A robot's forearm is carried by a large bearing and turned by a separate reducer behind it. An adapter bolts to both. Tolerances leave a gap between reducer and adapter, and if the screws pull it shut, they load the reducer's own bearing.

The part has to fill that gap:
- Gap: about 1.8 mm, measured on each arm.
- Both faces are flat. Twelve M6 screws pass through on an 88 mm circle, the first at 15°; a 5 mm pin stands at 51 mm radius, at 0°.
- Cables run through the middle in a 31 mm tube; the reducer's bore round it is 46 mm.
- It must go in through a 115 mm bore.
- It passes 306 N m at peak between the faces.
- 200 a year, each fitted to its arm.

Each arm has its own gap, so the thickness has to be made to measure while everything else stays the same. I cut the disc by laser from 2.5 mm S235 sheet and grind it down to the measured gap, nominally 1.8 mm. Sheet of 2 mm may come 0.17 mm thin, which would leave only 0.03 mm to grind and could not fill a wider gap. Grinding also makes the disc more even in thickness than rolled sheet.

The disc fills nearly the whole contact face: 114 mm outside, to slip through the 115 mm bore, and 46 mm inside, like the reducer's bore, which clears the cables' tube. The clamped area then surrounds every screw, and the torque passes by friction. At 306 N m each screw's share is 306 / 0.044 / 12 = 580 N, little for a tight M6.

The screw holes are 6.6 mm and the pin's hole is 5.5 mm. The pin locates reducer and adapter, so the shim only hangs on it loosely. The finish is blackening, which adds only about a micrometre.

CAD program (CadQuery, mm):

```python
"""J4 shim."""

import cadquery as cq

CLEAR = {5: 5.5, 6: 6.6}  # ISO 273, medium

# J4: hollow unit 40
out, bolt_circle, bolts, bolt, bore = 118, 88, 12, 6, 46

ROLLER_BORE = 115
J4_SHIM_T = 1.8  # ground to the gap that is measured, so that the forearm's bearing puts no thrust on the reducer
EDGE = 0.5

output_dowel = ((bolt_circle + out) // 4, 0)

result = (
    cq.Workplane("XY")
    .circle(ROLLER_BORE / 2 - EDGE)
    .circle(bore / 2)
    .polarArray(bolt_circle / 2, 180 / bolts, 360, bolts)
    .circle(CLEAR[bolt] / 2)
    .pushPoints([output_dowel])
    .circle(CLEAR[5] / 2)
    .extrude(J4_SHIM_T)
)
```
